A photo sensor weighing 4 g is held on the side of an aluminium profile by two M3 × 8 screws, 19 apart, and must stay adjustable along the profile; something in the profile's T-slot has to take the screws. The slot's mouth is 3.4 wide through a lip 1.5 thick, and behind it the slot is 6.2 high and 3.7 deep, open at the ends. The sensor's ears and washers are 3.5 thick together. 600 a year, in dry, dusty rooms.

Two loose nuts would have to be lined up blind inside the slot, so one bar carries both threads at the sensor's own spacing. It slides in from the end and moves with the sensor.

At 5.5 wide in 6.2 it can't turn, and it overlaps the lip by about 1 mm on each side. It is 3 thick in a slot 3.7 deep, which gives an M3 screw six turns of thread, plenty for 4 g. An 8 mm screw goes 4.5 into the slot and just passes through the bar, 0.7 short of the slot's floor.

The bar is 26 long. I laser cut it from S235, drill and tap it in a jig, and zinc plate it. Steel keeps its threads when the sensor is moved often.

The model, in FreeCAD:

```python
"""Nut bar."""

import FreeCAD as App
import Part
from FreeCAD import Vector

EAR_HOLE_X = 9.5
NUT_BAR_L, NUT_BAR_W, NUT_BAR_T = 26, 5.5, 3

bar = Part.makeBox(NUT_BAR_L, NUT_BAR_W, NUT_BAR_T, Vector(-NUT_BAR_L / 2, -NUT_BAR_W / 2, 0))
holes = [Part.makeCylinder(3 / 2, NUT_BAR_T, Vector(x, 0, 0)) for x in (-EAR_HOLE_X, EAR_HOLE_X)]

result = bar.cut(holes)
Part.show(result)
```
